This rail is the lower left edge of a vehicle's end frame. Datum: vehicle centre on the floor, y along, z up. The rail fills x -425 to -400, z 22 to 72, from y 185 to an outer corner at y 550.

- At the corner the next 25 × 50 mm tube turns inward by 70°; a cross tube meets the inner face at y 185 to 210.
- Posts stand on top at y 185 to 235 and 492 to 542, with M6 threads at y 197.5, 222.5, 504.5 and 529.5, tightened from below.
- A 4 mm bulkhead joins at y 525.
- A 12 mm axle plate on the inner face, y 385 to 495, brings 3.5 kN upward at y 420, 440 or 460, whichever of its three holes holds the axle.
- The axle's 20 mm head sits within the rail's width, anywhere in y 410 to 470 and z 54 to 79.
- A fork tine 95 mm wide passes at y 294, up to z 57, and lifts with 800 N.
- The outer skin takes M6 screws at (210, 52) and (485, 60).
- 200 a year, indoors.

I saw it from 50 × 25 × 2.5 mm S235 tube, which welds to its neighbours, with a 35° mitre to share the 70° corner.

Two notches shape it. The lower one, 100 mm wide at its top and reaching z 61, passes the tine. The upper one, 70 mm long and open above z 50, leaves 4 to 5 mm round the axle head. Both have 8 mm corner radii for a milling cutter.

Over the tine an 11 mm high strip remains. As a clamped beam it sees 800 × 100 / 8 = 10 N m, about 70 MPa. It is too slender to carry wheel load as well. The 3.5 kN must go to the post, up to 97 mm away, and the bulkhead, which a load test has to confirm with the axle at y 420.

The top wall has 6.6 mm holes for the post screws, with 13 mm holes opposite for heads and key. Rivet nuts take the skin's screws, since a 2.5 mm wall is thin for M6 threads.

The part in build123d (millimetres):

```python
"""Lower left rail, drawn along x.

x = 0 is at the vehicle's y 185, y = 0 at its x -412.5 and z = 0 at its z 47. The outer face looks toward +y.
"""

import math
from collections import namedtuple
from build123d import *

def sin(degrees):
    return math.sin(math.radians(degrees))


def cos(degrees):
    return math.cos(math.radians(degrees))


def tan(degrees):
    return math.tan(math.radians(degrees))


Y = Vector(0, 1, 0)
Z = Vector(0, 0, 1)
ON_BASE = (Align.CENTER, Align.CENTER, Align.MIN)
TAP_DRILL = {3: 2.5, 4: 3.3, 5: 4.2, 6: 5, 8: 6.8, 10: 8.5, 12: 10.2}
CLEAR = {3: 3.4, 4: 4.5, 5: 5.5, 6: 6.6, 8: 9, 10: 11, 12: 13.5}
RIVET_HOLE = 9
RIVET_HEAD = 12
LEAD_IN = 0.5
TUBE = 25
RAIL_H = 50
TUBE_WALL = 2.5
TUBE_R = 4
SWEEP = 20  # degrees between the next tube and the vehicle's x axis
CORNER_MITRE = (90 - SWEEP) / 2
FRAME_X, FRAME_Y, NOSE_X = 425, 647.5, 157.5  # the frame's half width and half length, and half the width of its flat end, where the next tube stops
FRAME_Z0 = 22
CENTRE_Y = 185  # where the end modules meet the centre section
CORNER_Y = FRAME_Y - (FRAME_X - NOSE_X) * tan(SWEEP)
RING_CORNER_Y = CORNER_Y - TUBE / 2 * tan(CORNER_MITRE)
LOWER_Z = FRAME_Z0 + RAIL_H / 2
POST_Y = (CENTRE_Y + RAIL_H / 2, 517)
POST_Z = FRAME_Z0 + RAIL_H
POST_CORES = [y + s * TUBE / 2 for y in POST_Y for s in (-1, 1)]
ACCESS_D = 13
FORK_Y, FORK_FOOT, FORK_TOP, FORK_Z, FORK_R = 294, 116, 100, 61, 8
SIDE_SCREWS = ((210, 52), (485, 60))
OMNI_Y = 440
AXLE_NOTCH_L, AXLE_NOTCH_Z = 70, 50
Bore = namedtuple("Bore", "at along d depth thread countersink reamed", defaults=(0, 0, False))
Tube = namedtuple("Tube", "length w h start end bores late wall r", defaults=(0, 0, (), (), TUBE_WALL, TUBE_R))


def facing(at, way):
    """The place at a point whose z axis points that way."""
    return Plane(origin=Vector(at), z_dir=Vector(way)).location


def for_rivet_nut(at, along):
    return Bore(at, along, RIVET_HOLE, TUBE_WALL + 1, countersink=RIVET_HEAD)


def first_drill(bore):
    """Diameter and depth of the drill that goes before a tap or a reamer."""
    return (round(bore.d - 0.2, 1), bore.depth + 1) if bore.reamed else (TAP_DRILL[bore.d] if bore.thread else bore.d, bore.depth)


def point_length(d):
    return d / 2 / tan(59)


def drill(bores):
    """Cuts the holes into the part in hand."""
    for bore in bores:
        core, depth = first_drill(bore)
        with Locations(facing(bore.at, bore.along)):
            Cylinder(core / 2, depth, align=ON_BASE, mode=Mode.SUBTRACT)
            with Locations((0, 0, depth)):
                Cone(core / 2, 0, point_length(core), align=ON_BASE, mode=Mode.SUBTRACT)
            if bore.thread or bore.reamed:
                Cylinder(bore.d / 2, bore.thread or bore.depth, align=ON_BASE, mode=Mode.SUBTRACT)
            if bore.countersink:
                Cone(bore.countersink / 2, 0, bore.countersink / 2, align=ON_BASE, mode=Mode.SUBTRACT)


def outline(points, plane=Plane.XY):
    """A face through corners (x, y) or (x, y, radius)."""
    with BuildSketch(plane) as sketch:
        Polygon(*[p[:2] for p in points], align=None)
        for p in points:
            if len(p) > 2:
                fillet(sketch.vertices().sort_by_distance((*p[:2], 0))[0], p[2])
    return sketch.sketch


def sawn_tube(tube):
    """A steel tube along x from 0 to its length, mitred at the ends and drilled."""
    with BuildPart() as part:
        with BuildSketch(Plane.YZ.offset(-tube.w)):
            RectangleRounded(tube.w, tube.h, tube.r)
            RectangleRounded(tube.w - 2 * tube.wall, tube.h - 2 * tube.wall, tube.r - tube.wall, mode=Mode.SUBTRACT)
        extrude(amount=tube.length + 2 * tube.w)
        split(bisect_by=Plane((0, 0, 0), z_dir=(cos(tube.start), -sin(tube.start), 0)), keep=Keep.TOP)
        split(bisect_by=Plane((tube.length, 0, 0), z_dir=(cos(tube.end), -sin(tube.end), 0)), keep=Keep.BOTTOM)
        drill([*tube.bores, *tube.late])
    return part.part


def post_bores(toward, h):
    """Screw holes in the wall on the posts' side, and key holes opposite."""
    return [bore for y in POST_CORES for bore in (
        Bore((y - CENTRE_Y, 0, toward * h / 2), -toward * Z, CLEAR[6], TUBE_WALL + 1),
        Bore((y - CENTRE_Y, 0, -toward * h / 2), toward * Z, ACCESS_D, TUBE_WALL + 1, countersink=ACCESS_D + 2 * LEAD_IN))]


SIDE_RAIL_L = RING_CORNER_Y - CENTRE_Y
LOWER_SIDE_RAIL = Tube(SIDE_RAIL_L, TUBE, RAIL_H, 0, -CORNER_MITRE, late=post_bores(1, RAIL_H) + [
    for_rivet_nut((y - CENTRE_Y, -TUBE / 2, z - LOWER_Z), Y) for y, z in SIDE_SCREWS])


def fork_notch(y):
    """Corners (y, z) of the notch for a fork's tine, running out below the frame."""
    lean = (FORK_FOOT - FORK_TOP) / 2 / (FORK_Z - FRAME_Z0)
    foot, z = FORK_FOOT / 2 + lean * FRAME_Z0, 0
    return [(y - foot, z), (y + foot, z), (y + FORK_TOP / 2, FORK_Z, FORK_R), (y - FORK_TOP / 2, FORK_Z, FORK_R)]


def rail_notches():
    """Corners, in a lower side rail's x and z, of the fork notch and of the notch that lets the omni axle in."""
    y0, y1, top = OMNI_Y - AXLE_NOTCH_L / 2, OMNI_Y + AXLE_NOTCH_L / 2, POST_Z + FRAME_Z0
    axle = [(y1, top), (y0, top), (y0, AXLE_NOTCH_Z, FORK_R), (y1, AXLE_NOTCH_Z, FORK_R)]
    return [[(p[0] - CENTRE_Y, p[1] - LOWER_Z, *p[2:]) for p in notch] for notch in (fork_notch(FORK_Y), axle)]


def make_lower_right_rail():
    tube = sawn_tube(LOWER_SIDE_RAIL)
    with BuildPart() as rail:
        add(tube)
        for notch in rail_notches():
            extrude(outline(notch, Plane.XZ), amount=TUBE, both=True, mode=Mode.SUBTRACT)
    return rail.part


piece = make_lower_right_rail()

with BuildPart() as part:
    add(piece)
    mirror(about=Plane.XZ, mode=Mode.REPLACE)

result = part.part
```
